Behind a robot's vented steel cover sit a fan and a loudspeaker, and both have to come off with the cover. This part carries them and leads air and sound to the vents. From the cover's centre, the vent holes fill a field 120.5 mm wide, from 5.5 to 22.6 mm below the centre. The cover is 1.2 mm thick, and whatever is fixed to its back must pass through a frame opening of 126 × 51 mm. Fan and speaker are each 40 mm square with screw holes on a 32 mm square, and each needs a 35 mm opening. They weigh under 50 g together. Their screws are turned from the cover's back, once it is off the robot. Dry indoor air; 400 a year.

The vents lie low and spread wide, while fan and speaker need two round openings at mid-height. A shallow box behind the cover joins them, so every vent hole serves both.

Inside it measures 122 × 47 mm, just enough to surround the vent field. Outside it is 124.4 × 49.4 mm, which passes the frame opening with 0.8 mm to spare all round. The 10 mm depth gives the air a way from the low vents to the openings.

I fold it from 1.2 mm sheet steel, like the cover, so the two can be welded and painted together. The corners stay open, as the folds leave them. The welds go there, in a space 2.4 mm square: one short tack at the foot of each corner, kept within the tray's outline. A fillet along the outside of the walls would stand out about 1.2 mm and foul the frame, which leaves only 0.8 mm.

The two 35 mm holes lie 28 mm to each side of the centre, so the 40 mm units stand 16 mm apart. After welding, nobody can reach inside to hold a nut. Eight M3 clinch nuts are therefore pressed into 4.2 mm holes beforehand.

The part in FreeCAD (millimetres):

```python
"""Air tray. On the back of the cover: it opens every vent hole to the fan and the speaker, which come off with the cover."""

import FreeCAD as App
import Part
from FreeCAD import Vector

SIDES = (1, -1)  # either side of a centre, along x or y
CLINCH_HOLE = {3: 4.2, 4: 5.4, 5: 6.4, 6: 8.7}
SKIN = 1.2
AIR_TRAY = (122, 47, 10)
FAN_AT = (-28, 0)
SPEAKER_AT = (28, 0)
FAN_HOLES = 32
AIR_HOLE = 35


def block(width, length, height, radius):
    """A block on z = 0, centred in x and y, with its two top edges along y rounded."""
    box = Part.makeBox(width, length, height, Vector(-width / 2, -length / 2, 0))
    edges = [
        e for e in box.Edges
        if abs(e.CenterOfMass.z - height) < 1e-6 and abs(abs(e.CenterOfMass.x) - width / 2) < 1e-6
    ]
    return box.makeFillet(radius, edges)


def strip(width, length, floor):
    """A sheet bent down at both ends, with this width and floor height inside."""
    outer = block(width + 2 * SKIN, length, floor + SKIN, 2 * SKIN)
    return outer.cut(block(width, length, floor, SKIN))


def holes(z, places, d, reach=12):
    return [Part.makeCylinder(d / 2, 2 * reach, Vector(x, y, z - reach)) for x, y in places]


def around(centre, offsets):
    return [(centre[0] + u, centre[1] + v) for u, v in offsets]


def square(pitch):
    return [(u * pitch / 2, v * pitch / 2) for u in SIDES for v in SIDES]


def tray(w, h, floor):
    """A folded tray of these inside sizes, open at z = 0."""
    along_x = strip(w, h - 2 * SKIN, floor)
    along_y = strip(h, w - 2 * SKIN, floor).rotated(Vector(0, 0, 0), Vector(0, 0, 1), 90)
    return along_x.fuse(along_y).removeSplitter()


FAN_SCREWS, SPEAKER_SCREWS = around(FAN_AT, square(FAN_HOLES)), around(SPEAKER_AT, square(FAN_HOLES))

part = tray(*AIR_TRAY)  # tacked to the cover at the foot of its four open corners, within its outline
part = part.cut(holes(AIR_TRAY[2], [FAN_AT, SPEAKER_AT], AIR_HOLE))
part = part.cut(holes(AIR_TRAY[2], FAN_SCREWS + SPEAKER_SCREWS, CLINCH_HOLE[3]))

result = part
Part.show(result)
```
